What people see and bump into on the right thigh of a hip exoskeleton is this half cover. It hides the outer side of a load-bearing 16 mm tube and closes against an inner half with a plain 0.75 mm skin.

The tube's corners, as ahead / out / down from the middle of the hip axis, are 0/223/63, 0/223/92, 9/223/237, 91/195/322 and 91/133.7/322, with 48 mm bends.

Requirements:
- closed pair 19 mm thick, 46 mm wide against a metal bar at the top, and 20 × 19 mm where a cup holds it at the tip;
- the halves must not slide over each other at the seam;
- three 2.2 mm tapping screws, 6.5 mm long, at 18, 116 and 184 mm along the tube, 16 mm behind, 11.3 ahead and 11.5 ahead of it. The first and last come from the inner half;
- survive a 50 N poke from a fingertip or a chair;
- 20 a year.

The poke sets the structure. A bare thin skin over a section up to 48 mm wide would dent, and a thick one would add mass to a moving leg. I keep the skin at 0.75 mm and put 19 ribs, each 0.7 mm thick, behind it: every 14 mm along the wide upper part and every 26 mm along the narrow lower part. They bear on the tube, so a push goes straight into metal. I estimate 32 MPa under 50 N, to be tested.

Toward the seam the wall grows to 1.5 mm. From there a lip 1 mm high reaches into the inner half with 0.1 mm of play and keeps the edges flush.

Bosses with 1.75 mm pilots take the two screws from the inner side. The middle screw's head sinks into this face. A shallow flute, 0.7 mm deep, runs down the outside, and the wall behind it follows, so it keeps its thickness.

A doubly curved shape at 20 a year is printed in tough resin.

The model, in build123d:

```python
"""Right outer strut shell."""

import math
from functools import cache
from itertools import accumulate
from build123d import *

HIP_Y = 222.5                   # arm_plane's z = 0 from the middle of the hip axis
PIVOT_AHEAD, PIVOT_DROP = 91, 322
THIGH_Y = 122                   # middle of the thigh from the middle of the body
LEFT = -1
PLATE_Z = 3.5
ARM_T = 3
KNUCKLE_T = 12
ARM_TOP = PLATE_Z + ARM_T
HINGE_Z = ARM_TOP - KNUCKLE_T / 2
STRUT_TOP = 63
STRUT_D = 16
SKIN = 0.75
LAND, LAND_SHARE = 1.5, 0.08    # the outer shell thickens toward the seam
LIP_H, LIP_PLAY = 1, 0.1        # where its lip reaches into the inner shell
SHELL_RIB_T = 0.7               # cross ribs stiffen the shells and clamp the tube
LIMB_SCREW_D, LIMB_SCREW_L, LIMB_PILOT_D, LIMB_BOSS_D, LIMB_HEAD_D, LIMB_GRIP = 2.2, 6.5, 1.75, 4.2, 4.5, 1.2
SEAM = 0.5                      # the shells end so far short of the metal, and bear on their tube alone
CROSS_PIN_D = 3
LEAD_IN = 0.4
WAY_W = 4
PRINT_PLAY = 0.2
LIMB_FULLNESS = 0.86            # of the sections' corners: 0.55 is an ellipse
STRUT_Y = HIP_Y + HINGE_Z
GUIDE_MID = 10.5
TIP_Y = THIGH_Y + GUIDE_MID
CUP_T = 1.2
STRUT_T = 19
STRUT_PIN = 12
TIP_PIN = 10
STRUT_PATH = ([(0, -STRUT_Y, -STRUT_TOP), (0, -STRUT_Y, -92), (-9, -STRUT_Y, -237), (-PIVOT_AHEAD, -195, -PIVOT_DROP), (-PIVOT_AHEAD, -TIP_Y - CUP_T, -PIVOT_DROP)],
              (48, 48, 48), (-1, 0, 0))
STRUT_ROWS = [(way, front, rear, STRUT_T, 0) for way, front, rear in (
    (SEAM, 23, 23), (15, 24, 24), (29, 24, 24), (72, 20.5, 26.5), (111, 17, 29), (123, 16, 27), (133, 16, 21.5), (143, 16, 16.5), (159, 17.5, 12), (175, 18.5, 10),
    (193, 15, 11.5), (214, 11, 13.5), (239, 10, 14), (261, 10, 12), (279, 10, 10.5), (299, 10.5, 10), (320, 10.5, 10), (343, 10, 10))]
STRUT_RIBS = [*range(4, 158, 14), *range(158, 343, 26)]
STRUT_SCREWS = [(18, -16, 1), (116, 11.3, -1), (184, 11.5, 1)]                      # the head of the middle one lies in the outer face
FLUTE, FLUTE_X, FLUTE_R, FLUTE_DEPTH = (70, 178), 9, 14, 0.7                       # the shallow flute down the outer face


def polar(r, angle):
    return (r * math.cos(math.radians(angle)), r * math.sin(math.radians(angle)))


def bends(path):
    """The ways and lengths of a bent tube's straights, and the angles between them."""
    points = [Vector(point) for point in path[0]]
    ways = [(b - a).normalized() for a, b in zip(points, points[1:])]
    angles = [a.get_angle(b) for a, b in zip(ways, ways[1:])]
    reach = [0, *(radius * math.tan(math.radians(angle / 2)) for radius, angle in zip(path[1], angles)), 0]
    return ways, [(b - a).length - reach[k] - reach[k + 1] for k, (a, b) in enumerate(zip(points, points[1:]))], angles


def along(path, way_along, twist=0):
    """The plane square to a tube so far along it: x across it, and y toward the wearer on the left side."""
    ways, straights, angles = bends(path)
    point, way, across = Vector(path[0][0]), ways[0], Vector(path[2])
    for straight, angle, radius, after in zip(straights, angles, path[1], ways[1:]):
        if way_along <= straight:
            break
        point, way_along = point + way * straight, way_along - straight
        turn, axis = min(angle, math.degrees(way_along / radius)), Axis((0, 0, 0), way.cross(after))
        arm = way.cross(axis.direction) * radius
        point, way_along = point - arm + arm.rotate(axis, turn), way_along - radius * math.radians(turn)
        way, across = way.rotate(axis, turn), across.rotate(axis, turn)
    return Plane(point + way * way_along, x_dir=across.rotate(Axis((0, 0, 0), way), twist), z_dir=way)


def half_oval(start=0):
    """The poles of two cubics that make half an oval with full corners, without that share of each at its foot."""
    poles, quarter = [Vector(1, 0), Vector(1, LIMB_FULLNESS), Vector(LIMB_FULLNESS, 1), Vector(0, 1)], []
    while poles:
        quarter.insert(0, poles[-1])
        poles = [a + (b - a) * start for a, b in zip(poles, poles[1:])]
    return [(pole.X, pole.Y) for pole in quarter] + [(-pole.X, pole.Y) for pole in quarter[-2::-1]]


def arch(row, wall=0, start=0):
    """Half a limb's section, so far under its skin."""
    return [(u * (row[1 if u > 0 else 2] - wall), v * (row[3] / 2 - wall)) for u, v in half_oval(start)]


def at_seams(row, points):
    """Corners that lie so far in from the seam and so far above it: at the rear seam, and back at the front one."""
    return [[(inward - row[2], up)] for inward, up in points], [[(row[1] - inward, up)] for inward, up in points[::-1]]


def skin_section(row, half):
    rear, front = at_seams(row, [(SKIN + LIP_PLAY, 0), (SKIN + LIP_PLAY, -LIP_H), (LAND, -LIP_H), (LAND, 0)] if half < 0 else [])
    return [arch(row), *rear, arch(row, SKIN, LAND_SHARE if half < 0 else 0)[::-1], *front]


def core_section(row, half):
    """The room of ribs and bosses, which in the inner shell keep clear of the outer one's lip."""
    rear, front = at_seams(row, [(LAND + PRINT_PLAY, LIP_H + PRINT_PLAY), (LAND + PRINT_PLAY, 0)] if half > 0 else [(SKIN, 0)])
    return [arch(row, SKIN / 2, LAND_SHARE), *rear, *front]


def limb_plane(path, rows, way_along):
    """The plane of a limb's section between two of its rows."""
    a, b = next((a, b) for a, b in zip(rows, rows[1:]) if way_along <= b[0])
    return along(path, way_along, a[4] + (b[4] - a[4]) * (way_along - a[0]) / (b[0] - a[0]))


def half_limb(path, rows, half, section):
    """A loft of cubic patches through a limb's sections, each a round of arches and corners. Half is -1 for the outer shell and 1 for the inner."""
    places, runs = [along(path, row[0], row[4]) for row in rows], section(rows[0], half)
    rings = [[place.from_local_coords((x, half * y)) for run in section(row, half) for x, y in run] for place, row in zip(places, rows)]
    rings = [ring + ring[:1] for ring in rings]
    starts = [0, *accumulate(map(len, runs))]
    corners = [*(k for a, b in zip(starts, starts[1:]) for k in range(a, b, 3)), starts[-1]]
    sides = [slice(a, b + 1) for a, b in zip(corners, corners[1:])]
    steps = [b[0] - a[0] for a, b in zip(rows, rows[1:])]
    rates = [[(q - p) / step for p, q in zip(a, b)] for a, b, step in zip(rings, rings[1:], steps)]
    slopes = [rates[0], *([(p * h + q * g) / (g + h) for p, q in zip(a, b)] for a, b, g, h in zip(rates, rates[1:], steps, steps[1:])), rates[-1]]
    faces = [Face(Wire([Edge.make_bezier(*ring[side]) for side in sides])) for ring in (rings[0], rings[-1])]
    for k, step in enumerate(steps):
        net = [rings[k], [p + m * step / 3 for p, m in zip(rings[k], slopes[k])], [p - m * step / 3 for p, m in zip(rings[k + 1], slopes[k + 1])], rings[k + 1]]
        faces += [Face.make_bezier_surface([ring[side] for ring in net]) for side in sides]
    return Solid(Shell(faces))


def screw_seats(path, rows, screws):
    """Where the screws of a limb's shells cross the seam, z toward the head."""
    planes = [limb_plane(path, rows, way_along) for way_along, _, _ in screws]
    return [Plane(plane.from_local_coords((across, 0)), x_dir=plane.x_dir, z_dir=plane.y_dir * head) for plane, (_, across, head) in zip(planes, screws)]


def limb_shell(path, rows, half, d, ribs, screws, cable=()):
    """One shell of a limb, with its ribs and screw bosses."""
    seats = [(seat, screw[2] == half) for seat, screw in zip(screw_seats(path, rows, screws), screws)]
    with BuildPart() as inside:
        for k in range(0, len(ribs), 1 if half < 0 else 3):
            with BuildSketch(limb_plane(path, rows, ribs[k])):
                Rectangle(4 * d, 2 * d)
                Circle(d / 2, mode=Mode.SUBTRACT)
                Rectangle(d + 2 * LEAD_IN, d * 0.4, mode=Mode.SUBTRACT)
                if cable:
                    SlotCenterPoint(polar(cable[k][0] - 1, cable[k][1]), polar(*cable[k]), WAY_W, mode=Mode.SUBTRACT)
            extrude(amount=SHELL_RIB_T / 2, both=True)
        for seat, holds_head in seats:
            with Locations(seat):
                Cylinder(LIMB_HEAD_D / 2 + SHELL_RIB_T if holds_head else LIMB_BOSS_D / 2, 2 * d)
        add(half_limb(path, rows, half, core_section), mode=Mode.INTERSECT)
    with BuildPart() as shell:
        add(half_limb(path, rows, half, skin_section))
        add(inside.part)
        for seat, holds_head in seats:
            with Locations(seat.offset(d if holds_head else LIMB_GRIP)):
                if holds_head:
                    CounterBoreHole((LIMB_SCREW_D + PRINT_PLAY) / 2, LIMB_HEAD_D / 2, d - LIMB_GRIP, d + 1)
                else:
                    Hole(LIMB_PILOT_D / 2, LIMB_SCREW_L + LEAD_IN)
    return shell.part


def arm_plane(side):
    """A thigh arm that hangs plumb, about the middle of the hip axis: x downward."""
    return Plane((0, side * HIP_Y, 0), x_dir=(0, 0, -1), z_dir=(0, side, 0))


def tip_plane(side):
    """The face of a strut's tip: x upward, z toward the pad."""
    return Plane((-PIVOT_AHEAD, side * TIP_Y, -PIVOT_DROP), x_dir=(0, 0, 1), z_dir=(0, -side, 0))


STRUT_PIN_PLANE = along(STRUT_PATH, STRUT_PIN) * Plane.XZ.location
TIP_PIN_PLACE = Pos(0, 0, -TIP_PIN) * Rot(90, 0, 0)


def flute(radius):
    """A round-ended bar that lies along the strut's outer face."""
    axis_z = HINGE_Z + STRUT_T / 2 - FLUTE_DEPTH + FLUTE_R
    with BuildPart() as bar:
        with BuildSketch(arm_plane(LEFT).offset(axis_z)):
            with Locations((sum(FLUTE) / 2, FLUTE_X)):
                SlotCenterToCenter(FLUTE[1] - FLUTE[0], 2 * radius)
            split(bisect_by=Plane.XZ.offset(-FLUTE_X))
        revolve(axis=Axis(arm_plane(LEFT).from_local_coords((0, FLUTE_X, axis_z)), arm_plane(LEFT).x_dir))
    return bar.part


@cache
def strut_shell(half):
    """The left strut's outer (-1) or inner (1) shell."""
    with BuildPart() as shell:
        add(limb_shell(STRUT_PATH, STRUT_ROWS, half, STRUT_D, STRUT_RIBS, STRUT_SCREWS))
        if half < 0:
            add(flute(FLUTE_R + SKIN) & half_limb(STRUT_PATH, STRUT_ROWS, half, core_section))
            add(flute(FLUTE_R), mode=Mode.SUBTRACT)
        else:
            with Locations(STRUT_PIN_PLANE, tip_plane(LEFT) * TIP_PIN_PLACE):
                Hole(CROSS_PIN_D / 2 + SEAM, STRUT_T)
    return shell.part


piece = strut_shell(-1)
plane = Plane.XZ

with BuildPart() as other:
    add(mirror(piece, plane, mode=Mode.PRIVATE))

result = other.part
```
